This plate is the base of a small table-top robot; drives, caster, posts and sensors all bolt to it with M3. Needed: 2,000 a year, at low cost, for dry rooms.

Datum: the point below the middle of the wheel axle; x to the left, y to the rear, in mm.

- Faces 19 and 22 above the table, set by caster and drives.
- Drive clamps: bolts at (±33.5, ±8). Their feet cover x = ±28.5 to ±40, y = −12 to 12.
- Posts: (±42.5, −40) and (20, −79).
- Caster: (0, −84) and (±12.12, −63).
- Sensor boards: (±47.5, −101.5), flat on the top face. The middle of their rearmost solder joint is at y = −107.7; all joints must hang free.
- Wheels: inner faces at x = ±60, radius 35.
- Load: a clamp twists the plate with up to 480 N mm about the y direction when someone leans on one side of the robot.

The two given faces leave 3 mm of thickness, so the question is whether a light sheet is strong enough. In line with a clamp's two bolt holes, a strip as wide as its foot has 24 − 2 × 3.2 = 17.6 mm of wood. The stress is 480 / (17.6 × 3² / 6) = 18 MPa, and it acts along x. Three-ply birch plywood bears about 60 MPa along the grain of its faces, but only about 10 MPa across it. The plate must therefore be cut with the face grain along x, from side to side of the robot.

Plywood is laser-cut without tooling, outline and holes in one run, then painted white.

The outline is a plain rectangle of 105 x 120 mm with 1 mm corners. The front edge at y = −106 stays 1.7 mm behind the middle of the nearest solder joint and leaves 2.9 mm of wood ahead of the sensor bolts' holes. The rear edge at y = 14 carries the clamp feet with 2 mm to spare. The sides at ±52.5 stay 7.5 mm clear of the wheels. All twelve holes are 3.2 mm, for M3.

CAD program (CadQuery, mm):

```python
"""Lower deck; x and y as in the brief, z = 0 is its lower face, 19 mm above the table."""

from math import cos, radians, sin
import cadquery as cq

SIDES = (1, -1)  # left, right
BOX_X = 40  # from the centre line to the gearbox's inner face
DECK_W, DECK_FRONT, DECK_BACK, DECK_T, DECK_R = 105, -106, 14, 3, 1
M3_HOLE = 3.2
SIDE_POSTS = [(s * 42.5, -40) for s in SIDES]
FRONT_POST = (20, -79)  # locates the driver board and carries the upper deck's overhang
POSTS = SIDE_POSTS + [FRONT_POST]
FOOT_HOLES = [(-6.5, s * 8) for s in SIDES]
FOOT_BOLTS = [(s * (BOX_X + x), y) for s in SIDES for x, y in FOOT_HOLES]
CASTER_Y = -70
CASTER_PCD = 28
CASTER_HOLES = [(CASTER_PCD / 2 * sin(radians(a)), -CASTER_PCD / 2 * cos(radians(a))) for a in (0, 120, 240)]
CASTER_BOLTS = [(x, CASTER_Y + y) for x, y in CASTER_HOLES]
SENSOR_BOLTS = [(s * 47.5, -101.5) for s in SIDES]

LOWER_HOLES = POSTS + FOOT_BOLTS + CASTER_BOLTS + SENSOR_BOLTS

deck = (
    cq.Workplane("XY")
    .center(0, (DECK_FRONT + DECK_BACK) / 2)
    .rect(DECK_W, DECK_BACK - DECK_FRONT)
    .extrude(DECK_T)
    .edges("|Z")
    .fillet(DECK_R)
)
holes = cq.Workplane("XY").pushPoints(LOWER_HOLES).circle(M3_HOLE / 2).extrude(DECK_T)

result = deck.cut(holes)
```
